The rubber track of our carrier is tightened by drawing its idler axle aft with an M12 rod. I need the abutment for that rod's nut at the outer end of the axle.

The rod runs parallel to a 6 mm steel beam plate, with its centre 14 mm out from the plate's outer face. The nut is 18 mm across flats and bears on your part's aft face; a fitter turns it from behind with a socket. The steady pull is about 1 kN and the peak 4.3 kN, directed forward.

A side cover stands 10 mm out from the beam plate. It has an open notch 52 mm high, centred on the rod, through which your part may pass. Splashing water and grit reach it. Quantity: 120 a year.

The load is a short cantilever, so a plain block of S235 is enough: 40 by 20 mm flat bar, sawn 25 mm long and welded by its end to the beam plate.

At the root, 4.3 kN × 14 mm = 60 N m. With the 20 mm side along the pull, the section modulus is 40 × 20² / 6 = 2,667 mm³, which gives 23 MPa.

The 13.5 mm hole is 14 mm from the welded end. The outer end is 11 mm beyond the hole's centre, so the nut's corners, at 10.4 mm, still bear on steel. On the other side they stay 3.6 mm outside the plate's face. A height of 40 mm leaves 6 mm above and below in the cover's notch.

The model, in CadQuery:

```python
"""Tension lug. Its end at x = 0 is welded to the beam."""

import cadquery as cq

TRACK_X = 245
PLATE = 6
HULL_X = 140
BEAM_X = 2 * TRACK_X - HULL_X
SKID_X = BEAM_X + PLATE
ROD_X = 125
LUG_T = 20
LUG_H = 40
LUG_L = 25
THREAD = {3: (0.5, 2.5, 3.4), 5: (0.8, 4.2, 5.5), 6: (1, 5, 6.6), 8: (1.25, 6.8, 9), 10: (1.5, 8.5, 11), 12: (1.75, 10.2, 13.5)}


def clear(d):
    """Radius of the clearance hole for a screw."""
    return THREAD[d][2] / 2


LUG_HOLE_X = TRACK_X + ROD_X - SKID_X

result = (
    cq.Workplane("XY")
    .box(LUG_L, LUG_H, LUG_T, centered=(False, True, False))
    .faces(">Z")
    .workplane(origin=(LUG_HOLE_X, 0, LUG_T))
    .hole(2 * clear(12))
)
```
